This clamp draws a cable of 16 to 50 mm² up against a copper plate, 10 mm wide and 2 mm thick, in the terminal of a circuit breaker. An M6 screw stands on the plate's front face and is tightened to 3.5 N m, about 2.9 kN, which no plastic may carry; the clamp climbs up to 9 mm along it, must admit a 10 mm round gauge when open, and when raised must keep a cable out of the space behind it, up to 11 mm from the plate's rear face, where the entry ends. Its pocket is 11.5 mm long along the cable, 13.9 wide and reaches 12.7 mm behind the plate's rear face, with a slot 8.2 mm wide beside the entry that runs on to 17 mm, and the screw's head begins 15.5 mm in front of the plate; the yearly need is 800,000 pieces, for indoor use.

The 2.9 kN has to close within metal, so the clamp is a ring round plate and cable. I fold it from 1.5 mm steel strip, 11 mm long. Inside it is 10.6 mm wide, 0.3 clear of the plate on each side, and it opens 11 mm below the plate for the 10 mm gauge.

One layer of strip would hold only one and a half turns of M6 thread. The strip's ends therefore lap over the plate, and both are tapped, which gives 3 mm and three turns.

A tab 7.4 mm wide, bent back from the floor, reaches 4.3 mm behind it. Fully raised, it leaves about 3 mm of the entry open, too little for a cable. Relief beside the tab shortens the sides to 7.5 mm at the floor: 1,460 / (7.5 x 1.5) = 130 MPa in even tension. The screw pulls 1.75 mm off the middle of those 7.5 mm, which adds 6 x 1,460 x 1.75 / (1.5 x 7.5²) = 180 MPa at the relief. That makes about 310 MPa, more than the 235 MPa at which soft S235 yields, so the sides depend on the hardening below. The floor itself works hard in bending there, so 3.5 N m must be proved by test.

S235 folds with an inner radius of 1.2 mm while soft. It is case hardened after tapping, then zinc plated and, within a few hours, baked at about 200 °C; otherwise hydrogen from the plating could crack the hard skin under the screw's lasting pull.

CAD program (FreeCAD, mm):

```python
"""Cage. X along the screw from its tip. Folded from strip and tapped through its lapped roof; a shutter on its floor closes the entry behind it as it rises"""

import FreeCAD as App
import Part
from FreeCAD import Vector
from math import sqrt

SCREW_D = 6
PLATE_X = 26
PLATE_T = 2
PLATE_FRONT = PLATE_X + PLATE_T
CAGE_T = 1.5
CAGE_R = 1.2
CAGE_W = 10.6
CAGE_L = 11
CAGE_OPEN = 11
SHUTTER_L = 4.3
SHUTTER_W = 7.4
CAGE_REAR = PLATE_X - CAGE_OPEN - CAGE_T


def outline(corners):
    """A polygon with square corners; a third number rounds that corner."""
    points = [Vector(corner[0], corner[1], 0) for corner in corners]
    edges = []
    starts, ends = [], []
    for i, (x, y, *radius) in enumerate(corners):
        r = radius[0] if radius else 0
        point = points[i]
        back = (points[i - 1] - point).normalize()
        ahead = (points[(i + 1) % len(points)] - point).normalize()
        starts.append(point + back * r)
        ends.append(point + ahead * r)
    for i, corner in enumerate(corners):
        edges.append(Part.LineSegment(ends[i - 1], starts[i]).toShape())
        if len(corner) > 2:
            # the middle of the arc lies on the line from the corner to the arc's centre
            centre = starts[i] + ends[i] - points[i]
            middle = centre + (points[i] - centre) * (1 / sqrt(2))
            edges.append(Part.Arc(starts[i], middle, ends[i]).toShape())
    return Part.Face(Part.Wire(edges))


CAGE_ROOF = 0.6, 0.62 + 2 * CAGE_T
CAGE_SIDE, CAGE_BACK, SHUTTER_ROOT = (CAGE_W + CAGE_T) / 2, CAGE_REAR - PLATE_FRONT, CAGE_L / 2 - CAGE_R - CAGE_T

bend = CAGE_R + CAGE_T
inner, outer = CAGE_W / 2, CAGE_W / 2 + CAGE_T
lap_end = CAGE_W / 2 - CAGE_R + 0.2

# Sheet, outside then inside
CAGE = [
    (CAGE_ROOF[0] + CAGE_T, lap_end),
    (CAGE_ROOF[0] + CAGE_T, -outer, bend),
    (CAGE_BACK, -outer, bend),
    (CAGE_BACK, outer, bend),
    (CAGE_ROOF[1], outer, bend),
    (CAGE_ROOF[1], -CAGE_SIDE),
    (CAGE_ROOF[1] - CAGE_T, -CAGE_SIDE),
    (CAGE_ROOF[1] - CAGE_T, inner, CAGE_R),
    (CAGE_BACK + CAGE_T, inner, CAGE_R),
    (CAGE_BACK + CAGE_T, -inner, CAGE_R),
    (CAGE_ROOF[0], -inner, CAGE_R),
    (CAGE_ROOF[0], lap_end),
]
cage = outline(CAGE).translated(Vector(0, 0, -CAGE_L / 2)).extrude(Vector(0, 0, CAGE_L))

# Room for the shutter
root = SHUTTER_ROOT - CAGE_T / 2
cage = cage.cut(Part.makeBox(1 + bend + CAGE_T / 2, 2 * CAGE_W, CAGE_L - root,
                             Vector(CAGE_BACK - 1, -CAGE_W, root)))

# Shutter, drawn in XY and stood up into XZ
shutter = outline([
    (CAGE_BACK, 0),
    (CAGE_BACK + CAGE_T, 0),
    (CAGE_BACK + CAGE_T, CAGE_L / 2, bend),
    (CAGE_BACK - SHUTTER_L, CAGE_L / 2),
    (CAGE_BACK - SHUTTER_L, CAGE_L / 2 - CAGE_T),
    (CAGE_BACK, CAGE_L / 2 - CAGE_T, CAGE_R),
])
shutter = shutter.rotated(Vector(0, 0, 0), Vector(1, 0, 0), 90)
shutter = shutter.translated(Vector(0, -SHUTTER_W / 2, 0)).extrude(Vector(0, SHUTTER_W, 0))
cage = cage.fuse(shutter).removeSplitter()

# Screw hole through both laps of the roof
cage = cage.cut(Part.makeCylinder(SCREW_D / 2, CAGE_ROOF[1], Vector(0, 0, 0), Vector(1, 0, 0)))

result = cage
Part.show(result)
```
